Design the piece that holds a rear leg and closes the bay above it. Datum: the motor mount's flat underside (z = 0), with x = y = 0 on the rotor's axis and y toward the tail.

The underside is 33 x 68. The bay opens in it over x ±15, y -12.5 to 27. M2.5 threads are at (±13, 30) and (±13, -24). The joint is bedded on flange sealant. A 17 x 30 speed controller, centred at y = 9, lies on your piece and sheds its heat into it.

The leg is a 20 mm carbon tube, good to 0.1 and 152 long, with a 10 mm rubber foot of 7 mm edge radius. It rakes 11° toward the tail, and its axis crosses z = 0 at y = -8.7. The floor is 165.5 below. The foot carries up to 35 N. Jets must stay out, condensate must get out. 300 a year.

Heat rules out plastic: the controller needs metal under it, so this is milled 6061, a 3.5 mm flange the size of the mount's underside.

The socket leans 11° with the leg. It is 23 mm outside and bored 20.3 for bonding. The bore's floor sets the leg's height: it is about 19.7 mm deep and stops 2.3 mm below the flange, which puts the foot on the floor. A raked plinth fills the wedge between flange and socket.

Strength is easy. 35 N acting 27 mm behind the socket's root is about 1 N m, or 2 MPa in the 1.35 mm wall.

Two 2 mm drains sit under the controller, where a jet or a wire meets its base and not the open bay. Gutters 0.8 mm deep lead the condensate to them from beyond its edges. The rake costs an extra set-up on the mill, which is acceptable at 300 a year.

The model, in FreeCAD:

```python
"""Rear leg socket. Here z = 0 is the boom's axis, 14.5 above the mount's underside; x and y are the brief's."""

import math
import FreeCAD as App
import Part
from FreeCAD import Vector

BOOM_Z = 180
LEG_D, LEG_RAKE = 20, 11
BOND = 0.3  # epoxy gap, on the diameter, for tubes that are good to 0.1
CLEAR = {2: 2.4, 2.5: 2.9, 3: 3.4, 4: 4.5}
DRAIN_D = 2
MOUNT_HALF = 16.5
MOUNT_END = 34
MOUNT_LOW = -14.5
FLANGE_T = 3.5
FLANGE_R = 1
FLANGE_BEVEL = 0.8
FLANGE_SCREWS = [(13, 30), (13, -24)]
FLANGE_Z = MOUNT_LOW - FLANGE_T
FLANGE_DRAINS, GUTTER = [(5, 18), (-5, 18)], (3, 7, 0.8)  # the bay's drains lie under the controller, where neither a jet nor a 1 mm wire gets past; width, length and depth of the gutters to them
SOCKET_D, SOCKET_L, REAR_LEG_Y = 23, 22, -8
PLINTH, PLINTH_H = (-12.5, 16.5), 3.5  # seat of the raked socket
FOOT_H = 10
FOOT_R = 7
LEG_L = BOOM_Z + FLANGE_Z - FOOT_H


def sin(angle):
    return math.sin(math.radians(angle))


def cos(angle):
    return math.cos(math.radians(angle))


def paired(spots):
    """Each place and its twin on the other side."""
    return [(side * x, y) for x, y in spots for side in (1, -1)]


def rounded(x0, x1, y0, y1, z, height, radius):
    """An upright block with rounded corners, standing on z."""
    block = Part.makeBox(x1 - x0, y1 - y0, height, Vector(x0, y0, z))
    return block.makeFillet(radius, [e for e in block.Edges if e.BoundBox.ZLength > height / 2])


def drilled(spots, out, d, depth, sink=0):
    """Holes into a plane that looks out of the piece, with a countersink if its diameter is given."""
    inward = out * -1
    mouth = (sink - d) / 2 if sink else 0
    tools = []
    for spot in spots:
        tool = Part.makeCylinder(d / 2, depth - mouth, spot + inward * mouth, inward)
        if sink:
            tool = tool.fuse(Part.makeCone(sink / 2, d / 2, mouth, spot, inward))
        tools.append(tool)
    return tools


def on_leg(distance):
    """A point on the leg's axis, measured down the leg from the flange's underside."""
    return Vector(0, REAR_LEG_Y, FLANGE_Z) + leg_dir * distance


def leg_stop():
    """How far down its axis a leg begins, so that all four feet reach the floor."""
    end = FOOT_R + (LEG_D / 2 - FOOT_R) * sin(LEG_RAKE) + (FOOT_H - FOOT_R) * cos(LEG_RAKE)
    return (BOOM_Z + FLANGE_Z - end) / cos(LEG_RAKE) - LEG_L


def gutters():
    """Both ends of each gutter, from its drain outward."""
    return [[(x, y), (x + math.copysign(GUTTER[1], x), y)] for x, y in FLANGE_DRAINS]


def slot(start, end, width, z, height):
    """A round-ended slot along x between two centres, standing on z."""
    x0, x1 = sorted((start[0], end[0]))
    y, r = start[1], width / 2
    a, b = Vector(x0, y - r, z), Vector(x1, y - r, z)
    c, d = Vector(x1, y + r, z), Vector(x0, y + r, z)
    wire = Part.Wire([
        Part.LineSegment(a, b).toShape(),
        Part.Arc(b, Vector(x1 + r, y, z), c).toShape(),
        Part.LineSegment(c, d).toShape(),
        Part.Arc(d, Vector(x0 - r, y, z), a).toShape(),
    ])
    return Part.Face(wire).extrude(Vector(0, 0, height))


up = Vector(0, 0, 1)
leg_dir = Vector(0, sin(LEG_RAKE), -cos(LEG_RAKE))

flange = rounded(-MOUNT_HALF, MOUNT_HALF, -MOUNT_END, MOUNT_END, FLANGE_Z, FLANGE_T, FLANGE_R)
flange = flange.makeChamfer(FLANGE_BEVEL, [e for e in flange.Edges if e.CenterOfMass.z < FLANGE_Z + 0.01])

plinth = rounded(-SOCKET_D / 2 - 0.5, SOCKET_D / 2 + 0.5, REAR_LEG_Y + PLINTH[0], REAR_LEG_Y + PLINTH[1], FLANGE_Z - 10, 10, SOCKET_D / 2)
plinth = plinth.cut(Part.makeCylinder(30, 20, on_leg(PLINTH_H), leg_dir))

tube = Part.makeCylinder(SOCKET_D / 2, SOCKET_L - 2.5, on_leg(2.5), leg_dir)
socket = flange.fuse(plinth).fuse(tube).removeSplitter()

cuts = drilled([on_leg(SOCKET_L)], leg_dir, LEG_D + BOND, SOCKET_L - leg_stop(), LEG_D + BOND + 0.8)
cuts += drilled([Vector(x, y, MOUNT_LOW) for x, y in paired(FLANGE_SCREWS)], up, CLEAR[2.5], FLANGE_T)
cuts += drilled([Vector(x, y, MOUNT_LOW) for x, y in FLANGE_DRAINS], up, DRAIN_D, FLANGE_T)
cuts += [slot(start, end, GUTTER[0], MOUNT_LOW - GUTTER[2], GUTTER[2]) for start, end in gutters()]
for tool in cuts:
    socket = socket.cut(tool)

result = socket.removeSplitter()
Part.show(result)
```
